- Job: fixed ring of a crossed roller bearing in a robot joint reducer. Datum: rear face, z = 0.
- Rollers: 38 of 6 mm on an 86 mm circle at z = 5.5, alternately crossed at 45°. The outer ring is closed, so they must enter through this one, from the rear.
- Plug for that opening: 12.9 mm wide, 5.5 mm high, 45° from the first M3 screw. Its M2.5 x 10 screw stands at 36.3 mm radius and reaches 7.3 mm into this ring; two 2 mm p6 dowels stand at 36 mm radius, 7° either side.
- Ring gear on the front face, z = 17.5: spigot 66.99 x 2 mm; on a 77 mm circle, four M3 screws from 0° and sixteen M4 from 11.25°.
- Seal lip: runs on 85 mm at z = 12.9.
- Gear barrel inside: needs 65 mm clear.
- Load: up to 1,340 N per roller. Greased.
- 6,000 a year.

Rollers at this load need hard raceways, so the ring is 100Cr6, forged, turned, drilled and milled, then induction hardened and ground. The raceway is hardened 1.4 mm deep before grinding; the threads stay soft.

The bore is 66 mm. A 90° groove with a 1.1 mm relief for the grinding wheel leaves 5.8 mm of land between bore and groove, and the dowels stand near its middle.

The loading slot is 13 mm wide. Every second roller bears here, 13.5 mm apart, so the plug carries one. Between the dowels 6.8 mm stays open, enough for a 6 mm roller to pass. The dowel holes are reamed 3.2 mm deep and blind.

The plug screw's thread starts 3 mm down. That gives the screw free length to stretch as rollers pass, and leaves it 4.3 mm of thread. At the front, the 67 mm seat is 4 mm deep, so the spigot never bottoms and the ring gear lies on the face.

The part in CadQuery (millimetres):

```python
"""Inner ring."""

from math import cos, radians, sin, sqrt, tan
import cadquery as cq

EDGE = 0.5  # lead-in chamfer
SMALL_EDGE = 0.3
FINE_EDGE = 0.2  # also at the mouths of holes
PITCH = {2.5: 0.45, 3: 0.5, 4: 0.7}  # ISO metric coarse
BOLT_D = 4
SPLINE_CIRCLE_D = 77  # the user's sixteen M4 bolts, size 25 pattern
SPLINE_BOLTS = 16
SCREWS = 4  # in the front face, each midway between two bolts
SCREW_D = 3
SCREW_TAP_DEPTH = 6.5
SCREW_DRILL_DEPTH = 8
FLEX_LENGTH = 32
INNER_D = 85
INNER_BORE = 66
INNER_Z = 4.5
ROLLER_CIRCLE_D = 86
ROLLER_Z = 10
ROLLER_D = 6
ROLLER_PRELOAD = 0.004  # the rollers are this much tight between their flanks, set by the grade of roller
GROOVE_DEPTH = (ROLLER_D - ROLLER_PRELOAD) / sqrt(2)  # roller circle to the apex of each 90 degree groove
RELIEF_WIDTH = 1.1  # run-out for the grinding wheel at the apex
PLUG_WIDTH = 13  # of the slot; less than two places on the track, so that only one roller at a time bears on the plug
PLUG_R = 36.3  # to its screw
PLUG_ANGLE = 45
PLUG_SCREW_D = 2.5
PLUG_CLEAR = 2.7
PLUG_CLEAR_DEPTH = 3  # the ring's thread starts so far down, which gives the screw length to stretch as the rollers pass
PLUG_TAP_DEPTH = 8.2
PLUG_DRILL_DEPTH = 9.5
PIN_D = 2  # the size of the ring's reamed holes
PIN_R = INNER_BORE / 2 + 1.5 * PIN_D  # about the middle of the land between bore and groove
PIN_ANGLE = 7  # to each side of the screw; the rollers go in between the two
PIN_DEPTH = 3.2  # reamed in ring and plug; both holes are blind, so no dowel can creep out
PIN_DRILL_D = 1.8
PIN_DRILL_DEPTH = 3.8
SPLINE_WIDTH = 10
SPIGOT_D = 67  # seat that centres the ring gear in this ring
SPIGOT_SEAT_DEPTH = 4
M4_TAP_DEPTH = 6.5
M4_DRILL_DEPTH = 8.2
SPLINE_Z = FLEX_LENGTH - SPLINE_WIDTH
INNER_WIDTH = SPLINE_Z - INNER_Z
PLUG_HEIGHT = ROLLER_Z - INNER_Z


def polar(radius, angle):
    return radius * cos(radians(angle)), radius * sin(radians(angle))


def pattern(diameter, count, between=False):
    """Centres on a bolt circle: from 0 degrees, or half a step on."""
    return [polar(diameter / 2, 360 * (k + between / 2) / count) for k in range(count)]


SPLINE_HOLES = pattern(SPLINE_CIRCLE_D, SPLINE_BOLTS, between=True)
FRONT_SCREW_HOLES = pattern(SPLINE_CIRCLE_D, SCREWS)
RING_PINS = [polar(PIN_R, PLUG_ANGLE + side * PIN_ANGLE) for side in (-1, 1)]


def turned(points):
    """A half section in (radius, z), revolved about the z axis."""
    return cq.Workplane("XZ").polyline(points).close().revolve(360, (0, 0), (0, 1))


def vee(z, side):
    """A 90 degree roller groove with its relief: side 1 in the outer ring, -1 in the inner."""
    middle, half = ROLLER_CIRCLE_D / 2, RELIEF_WIDTH / 2
    apex = middle + side * GROOVE_DEPTH
    foot = apex - side * half
    return turned([(middle, z - GROOVE_DEPTH), (foot, z - half), (apex, z - half), (apex, z + half), (foot, z + half), (middle, z + GROOVE_DEPTH)])


def tapped(d, thread_depth, drill_depth):
    """A blind tapped hole from z = 0 toward -z, with its chamfer and the point of its drill."""
    core = (d - PITCH[d]) / 2
    tip = drill_depth + core / tan(radians(59))
    return turned([(0, 0), (0, -tip), (core, -drill_depth), (core, -thread_depth), (d / 2, -thread_depth), (d / 2, -FINE_EDGE), (d / 2 + FINE_EDGE, 0)])


def dowel_hole(d):
    """A blind reamed hole from z = 0 toward -z, with its chamfer and the point of its drill."""
    core, seat = PIN_DRILL_D / 2, d / 2
    tip = PIN_DRILL_DEPTH + core / tan(radians(59))
    return turned([(0, 0), (0, -tip), (core, -PIN_DRILL_DEPTH), (core, -PIN_DEPTH), (seat, -PIN_DEPTH), (seat, -SMALL_EDGE), (seat + SMALL_EDGE, 0)])


def placed(tool, points, z):
    """Copies of a tool at points in the plane at height z."""
    return cq.Workplane("XY", origin=(0, 0, z)).pushPoints(points).eachpoint(lambda loc: tool.val().moved(loc), True)


outer, width = INNER_D / 2, INNER_WIDTH
bore, seat = INNER_BORE / 2, SPIGOT_D / 2
step = width - SPIGOT_SEAT_DEPTH
raceway = vee(PLUG_HEIGHT, -1)
bolt_thread = tapped(BOLT_D, M4_TAP_DEPTH, M4_DRILL_DEPTH)
screw_thread = tapped(SCREW_D, SCREW_TAP_DEPTH, SCREW_DRILL_DEPTH)
plug_thread = tapped(PLUG_SCREW_D, PLUG_TAP_DEPTH, PLUG_DRILL_DEPTH).rotate((0, 0, 0), (1, 0, 0), 180)
pin_hole = dowel_hole(PIN_D).rotate((0, 0, 0), (1, 0, 0), 180)
half, mouth = PLUG_WIDTH / 2, PLUG_WIDTH / 2 + SMALL_EDGE

ring = (
    turned([(bore, 0), (outer, 0), (outer, width), (seat, width), (seat, step), (bore, step - (seat - bore))])
    .faces(">Z").edges(cq.selectors.RadiusNthSelector(-1)).chamfer(EDGE)
    .faces(">Z").edges(cq.selectors.RadiusNthSelector(0)).chamfer(SMALL_EDGE)
    .faces("<Z").edges().chamfer(SMALL_EDGE)
    .cut(raceway)
    .cut(placed(bolt_thread, SPLINE_HOLES, width))
    .cut(placed(screw_thread, FRONT_SCREW_HOLES, width))
)

# The slot through which the rollers go in
slot = (
    cq.Workplane("YZ")
    .polyline([(-mouth, 0), (mouth, 0), (half, SMALL_EDGE), (half, PLUG_HEIGHT), (-half, PLUG_HEIGHT), (-half, SMALL_EDGE)])
    .close()
    .extrude(INNER_D)
    .rotate((0, 0, 0), (0, 0, 1), PLUG_ANGLE)
)
plug_centre = polar(PLUG_R, PLUG_ANGLE)
plug_clear = (
    cq.Workplane("XY", origin=(*plug_centre, PLUG_HEIGHT))
    .circle(PLUG_CLEAR / 2)
    .extrude(PLUG_CLEAR_DEPTH)
)
ring = (
    ring.cut(slot)
    .cut(placed(plug_thread, [plug_centre], PLUG_HEIGHT))
    .cut(plug_clear)
    .cut(placed(pin_hole, RING_PINS, PLUG_HEIGHT))
)

result = ring
```
